- First bone of a robot's thumb. It swings 90° across the palm and carries the servo that bends the thumb's end.
- Datum: the swing axis, z up; z = 0 is the middle of the swing servo, which is 13 mm thick.
- That servo drives a 2 mm steel lever at z = −6.8 to −8.8. It points along −y, is 22 mm long, tapers from 4.5 to 2.5 mm radius, and has an M2.5 thread on the axis.
- Below, a fixed lug with its top at z = −31.3 holds a 6 mm pin on the axis, which may enter the bone by 7 mm. Where the bone swings over it, the lug ends within 15 mm of the axis.
- Bending servo: 13 mm in x, 16 in z, 42 from shaft to back; shaft along x at y = −52, z = −20, body toward the axis. M2.5 threads on its lower face, 20 and 34 mm from the shaft. Its 2.6 mm lead leaves at the back.
- Load: 48 N along z, 104 mm from the axis.
- Indoors, 80 a year.

The thumb's load tips this bone: 48 N × 104 mm = 5 N m. Held only by the servo's lever, it would bend that thin sheet. So it is held at both ends of the axis, by the lever above and the pin below. They lie about 20 mm apart, which makes some 250 N at each.

The lever lies in a recess of its own outline, 2 mm deep, and drives the bone over its full length. One screw comes up through a bore from below and grips a 2.5 mm floor.

The rest is a sleeve, 20 × 22 mm outside. It encloses 31 of the 42 mm behind the bending servo's shaft, with 0.3 mm of play beside it. Two screws from below hold the servo. Their heads stand 1.5 mm out of the foot, and pass just outside the lug.

The lead leaves through a 4 mm hole that crosses the screw's bore, between screw head and pin. Powder printing in PA12 makes these crossing cavities in one piece. The foot runs 0.3 mm above the lug, so a few may need easing by hand.

CAD program (CadQuery, mm):

```python
"""Thumb base. Swings between the horn of the palm's thumb servo and a pin below, and sleeves the servo that bends the thumb."""

import math
import cadquery as cq

WALL = 2.5  # the floor under the lever, which its screw grips
CLEARANCE_HOLE = {2.5: 2.9, 3: 3.4, 4: 4.5, 5: 5.5, 6: 6.6, 8: 9}  # ISO 273, medium
COUNTERBORE = {2.5: 5.2, 3: 6.2, 4: 7.8, 5: 9.5, 6: 11}
RELIEF = 0.2  # play round the lever in its recess


def polar(radius, degrees):
    return radius * math.cos(math.radians(degrees)), radius * math.sin(math.radians(degrees))


SERVO_HALF, SERVO_NOSE, SERVO_LENGTH, SERVO_HOLES = 6.5, 8, 42, (20, 34)
FINGER_GAP = 0.3
FINGER_PIN = (6, 16)
HORN, HORN_ROOT, HORN_TIP, HORN_SHEET = 22, 4.5, 2.5, 2  # the steel lever on the servo's shaft
HORN_FACE = -SERVO_HALF - FINGER_GAP - HORN_SHEET
THUMB_BASE = 52
THUMB_DROP = 20
THUMB_HALF = 11
THUMB_LUG = 9


def level(z):
    return cq.Workplane("XY", origin=(0, 0, z))


def drill(z, places, diameter, depth):
    return level(z).pushPoints(places).circle(diameter / 2).extrude(depth)


def counterbore(z, places, thread, depth, sunk):
    """Clearance holes for cap screws whose heads bear so far below the plane."""
    return drill(z, places, CLEARANCE_HOLE[thread], depth).union(drill(z, places, COUNTERBORE[thread], sunk))


def horn(z, more=0):
    """The outline of the lever: a belt round its root and its tip."""
    root, tip = HORN_ROOT + more, HORN_TIP + more
    lean = -math.degrees(math.asin((root - tip) / HORN))
    (root_x, root_y), (tip_x, tip_y) = polar(root, lean), polar(tip, lean)
    return (
        level(z)
        .moveTo(root_x, root_y)
        .threePointArc((0, root), (-root_x, root_y))
        .lineTo(-tip_x, tip_y - HORN)
        .threePointArc((0, -HORN - tip), (tip_x, tip_y - HORN))
        .close()
    )


top, foot, end = -SERVO_HALF - FINGER_GAP, -THUMB_DROP - THUMB_HALF, THUMB_HALF - THUMB_BASE

sleeve = (
    cq.Workplane("XZ")
    .center(0, -THUMB_DROP)
    .rect(20, 2 * THUMB_HALF)
    .extrude(-end)
    .edges("|Y")
    .fillet(5)
)
room = (
    cq.Workplane("XZ", origin=(0, end, 0))
    .center(0, FINGER_GAP / 2 - THUMB_DROP)
    .rect(2 * (SERVO_HALF + FINGER_GAP), 2 * SERVO_NOSE + FINGER_GAP)
    .extrude(THUMB_BASE + end - SERVO_LENGTH)
)
lead = cq.Workplane("XZ", origin=(0, end, -THUMB_DROP)).circle(2).extrude(-THUMB_BASE - 2)  # for the servo's lead

result = (
    level(top)
    .circle(10)
    .extrude(foot - top)
    .union(horn(top, 4).extrude(-THUMB_HALF))
    .union(sleeve)
    .cut(room)
    .cut(horn(top, RELIEF).extrude(-HORN_SHEET))
    .cut(counterbore(foot, [(0, 0)], 2.5, -foot, HORN_FACE - WALL - foot))
    .cut(drill(foot, [(0, 0)], FINGER_PIN[0] + FINGER_GAP, FINGER_PIN[1] - THUMB_LUG))
    .cut(counterbore(foot, [(0, along - THUMB_BASE) for along in SERVO_HOLES], 2.5, THUMB_HALF, 1))
    .cut(lead)
)
```
